Drivers fold this flap down, with gloves on if need be, before they plug into an outdoor car charger. Released, it must close by itself or with a light press. Datum: wall (z), centre line (x), y up.
- Socket well: D, radius 26.2, flat 19.2 above its axis, mouth flared by 1.2 mm; rim centre y 20.5, z 87.5, pointing 45° down. Below the axis the lip is cut back at 10°, by 4.6 mm at its lowest point, so that a lid can swing over it.
- Charger's underside: 2.5 mm wall, 34.5° flanks rounded at R45, lowest at y 2, ending at z 27.
- Fixing holes there: 10 x 3 mm at x ±9, z 48.
- To be hidden but reachable for service: a screw at x 0 and two 6 x 5 mm holes at x ±20.8, all at z 34.
- Opening at least 100°, -30 to +40 °C, several times a day.
- 100,000 a year.

Silicone stays soft at -30 °C, so one pressed piece can be lid, hinge, spring and seal.

The cap is 60 mm wide and stands 4 mm over the rim. Behind it a hollow spigot with a 2 mm wall enters the well by 8.5 mm, but by only 3.9 mm at the lowest point of the cut-back lip. It is 0.3 mm a side too large, which holds the cap shut and seals it, and its end is tapered to find the mouth. The cap's edge is bevelled, except for a stretch at the top that is left full as a finger grip.

Under the socket the rubber thins to a 1.8 mm layer that follows the charger's underside. This is where it bends. It runs on as a 48 mm wide tail, just enough to hide the outer holes, and can be bent down to reach them.

Two necks with heads 11.4 x 4.4 mm snap through the fixing holes.

The model, in CadQuery:

```python
"""Rubber cover."""

from math import cos, radians, sin, tan
import cadquery as cq

DRAFT = 0.6
HEIGHT = 256
WALL = 2.5
FACET_HALF = 64
TOP_Z, EDGE_Z, SKIRT_Z, LEAN, SWEEP = 80, 60, 27, 7, 29.5  # depths and slopes of the facets
KEEL_Y, KEEL_ANGLE, BELLY_R, CHIN_R, NOSE_R = -7.5, 34.5, 45, 28, 9
SLIT_Y = 152
TABS = [(-9, 48), (9, 48)]
CAP_T = 4
CAP_SIDE = [(21.5, 21), (30, 2), (24, -15.5)]
TAIL_T = 1.8
TAIL_HALF = 24
CAP_BEVEL, GRIP_HALF, SPIGOT_L = 1.4, 9, 7.5
MOUTH = (0, 20.5, 87.5)
SOCKET_TILT = 45
WELL_R = 25.9
WELL_FLAT = 18.9


def slope(angle):
    return tan(radians(angle))


FACET = cq.Plane((0, SLIT_Y, TOP_Z + (HEIGHT - SLIT_Y) * slope(LEAN)), (1, 0, 0), (0, slope(LEAN), 1))
FLANK = cq.Plane((FACET_HALF, 0, TOP_Z), (0, 1, 0), (slope(SWEEP), 0, 1))
KEEL = cq.Plane(
    (0, KEEL_Y, EDGE_Z),
    (cos(radians(KEEL_ANGLE)), sin(radians(KEEL_ANGLE)), 0),
    (sin(radians(KEEL_ANGLE)), -cos(radians(KEEL_ANGLE)), slope(DRAFT)),
)
SOCKET = cq.Plane(MOUTH, (1, 0, 0), (0, -slope(SOCKET_TILT), 1))
INWARD = cq.Plane(MOUTH, (-1, 0, 0), SOCKET.zDir * -1)  # the socket's plane, facing into the well


def offset(plane, by):
    return cq.Plane(plane.origin + plane.zDir * by, plane.xDir, plane.zDir)


def beyond(plane):
    """A block of all that lies over a plane."""
    return cq.Workplane(plane).rect(1000, 1000).extrude(500)


def dee(by):
    """The outline of the Type 2 well, grown all round."""
    r, flat = WELL_R + by, WELL_FLAT + by
    return (
        cq.Sketch()
        .circle(r)
        .push([(0, flat + r)])
        .rect(4 * r, 2 * r, mode="s")
        .reset()
        .vertices(">Y")
        .fillet(3 + by)
    )


def edges_on(*planes):
    """A filter for the edges that lie on all the planes."""
    return lambda e: all(abs(p.toLocalCoords(e.positionAt(t)).z) < 1e-4 for p in planes for t in (0, 0.5, 1))


def shield():
    """All that lies under the charger's skin: facet, flanks, chins, nose and belly."""
    half = cq.Workplane(origin=(0, -30, -5)).box(110, 300, 130, centered=False)
    for plane in (FACET, FLANK, KEEL, SOCKET):
        half = half.cut(beyond(plane))
    return (
        half.edges().filter(edges_on(FLANK, KEEL)).fillet(CHIN_R)
        .mirror("YZ", union=True)
        .edges().filter(edges_on(KEEL, cq.Plane.YZ())).fillet(BELLY_R)
        .edges().filter(edges_on(SOCKET)).fillet(NOSE_R)
    )


def belly(inset):
    keel = offset(KEEL, -inset)
    return (
        cq.Workplane(origin=(0, -40, -10))
        .box(120, 320, 140, centered=False)
        .cut(beyond(keel))
        .mirror("YZ", union=True)
        .edges().filter(edges_on(keel, cq.Plane.YZ())).fillet(BELLY_R - inset)
    )


def tabs(w, h, r):
    return cq.Workplane("XZ").pushPoints(TABS).rect(w, h).extrude(-12).edges("|Y").fillet(r)


face = offset(SOCKET, CAP_T)
(side, top), (rim, bulge), (waist, neck) = CAP_SIDE
cap = (
    cq.Workplane(offset(SOCKET, -55))
    .moveTo(-side, top)
    .lineTo(side, top)
    .threePointArc((rim, bulge), (waist, neck))
    .lineTo(TAIL_HALF, -70)
    .lineTo(-TAIL_HALF, -70)
    .lineTo(-waist, neck)
    .threePointArc((-rim, bulge), (-side, top))
    .close()
    .extrude(55 + CAP_T + 1)
)
bevel = (
    cq.Workplane("XZ")
    .polyline([(rim - CAP_BEVEL - 1, CAP_T + 1), (rim + 1, CAP_T - CAP_BEVEL - 1), (rim + 1, CAP_T + 1)])
    .close()
    .revolve(360, (0, 0, 0), (0, 1, 0))
    .cut(beyond(cq.Plane((0, neck, 0), (1, 0, 0), (0, -1, 0))))
)
heads = (
    tabs(11.4, 4.4, 1.5)
    .intersect(belly(WALL))
    .union(tabs(9.9, 2.9, 1))
    .intersect(belly(-1))
    .cut(belly(WALL + 1))
)

cover = (
    belly(-TAIL_T)
    .cut(beyond(face))
    .faces("|(0,-1,1)").edges("<Y").fillet(16)
    .intersect(cap)
    .cut(cq.Workplane(obj=bevel.val().moved(cq.Location(SOCKET))))
)
for s in (-1, 1):  # the top edge's bevels run out toward a finger grip
    grip = beyond(cq.Plane((s * GRIP_HALF, top, 0), normal=(s * 0.15, 1, 1)))
    cover = cover.cut(cq.Workplane(obj=grip.val().moved(cq.Location(face))))
cover = cover.cut(beyond(cq.Plane((0, 0, SKIRT_Z), (1, 0, 0), (0, 0, -1)))).cut(shield())

# spigot with a lead-in, tight in the well
spigot = cq.Workplane(INWARD).placeSketch(dee(0.55)).extrude(SPIGOT_L)
lead_in = cq.Workplane(offset(INWARD, SPIGOT_L)).placeSketch(dee(0.55)).extrude(1, taper=35)
hollow = cq.Workplane(INWARD).placeSketch(dee(-1.5)).extrude(SPIGOT_L + 1)

result = cover.union(spigot).union(lead_in).cut(hollow).union(heads)
```
